Four posts hold the top and bottom plates of a small robot's torso together, with a frame clamped between them.

- The plates lie 65 mm apart, face to face, set by the frame.
- An M3 x 10 screw enters each end, through 3 mm of plate at the top and 3.6 mm at the bottom.
- The post passes a 6.3 mm hole in the frame's floor and a 7 mm cut-out in a live circuit board, whose edge it may touch.
- When someone lifts the 2.9 kg robot by its top plate, the posts share the weight.
- Eight are needed a year.

The post may touch a live board, so it should not conduct. Acetal rod does that, and it turns and taps cleanly. Bar of 6 mm is used at its own diameter, which leaves 0.15 mm all round in the frame and 0.5 mm at the board.

It is drawn 64.9 mm long, 0.1 mm less than the nominal height of the frame. The full 65 mm would not make sure of the clamping: if the printed frame comes out 0.2 mm low, posts of that length hold the plates off it by that much and it sits loose. Posts of 64.9 mm would still hold them off that frame by 0.1 mm. So measure the printed frame first, enter its height in the program, and face all four posts to the length that this gives, 0.1 mm less; the screws then draw the plates down on the frame. The screws reach 7 mm in at the top and 6.4 at the bottom. Each end is threaded 9 mm deep and drilled 12, so neither screw bottoms, and the post can go in either way up.

The load is small: 2.9 kg on four posts is 7 N each. Chamfers of 0.3 mm on the ends help it into the frame.

The model, in CadQuery:

```python
"""Post."""

import math
import cadquery as cq

PLAY = 0.3
FRAME_H = 65  # nominal: enter the height measured on the printed frame
DRAW_DOWN = 0.1  # the post is this much shorter, so that the screws clamp the frame
POST_D, POST_THREAD, POST_DRILL = 6, 9, 12

point = 1.25 / math.tan(math.radians(59))
end = [(0, POST_DRILL + point), (1.25, POST_DRILL), (1.25, POST_THREAD), (1.5, POST_THREAD), (1.5, 0), (POST_D / 2 - PLAY, 0), (POST_D / 2, PLAY)]  # M3

post = (
    cq.Workplane("XZ")
    .polyline(end + [(r, FRAME_H - DRAW_DOWN - z) for r, z in end[::-1]])
    .close()
    .revolve(360, (0, 0, 0), (0, 1, 0))
)

result = post
```
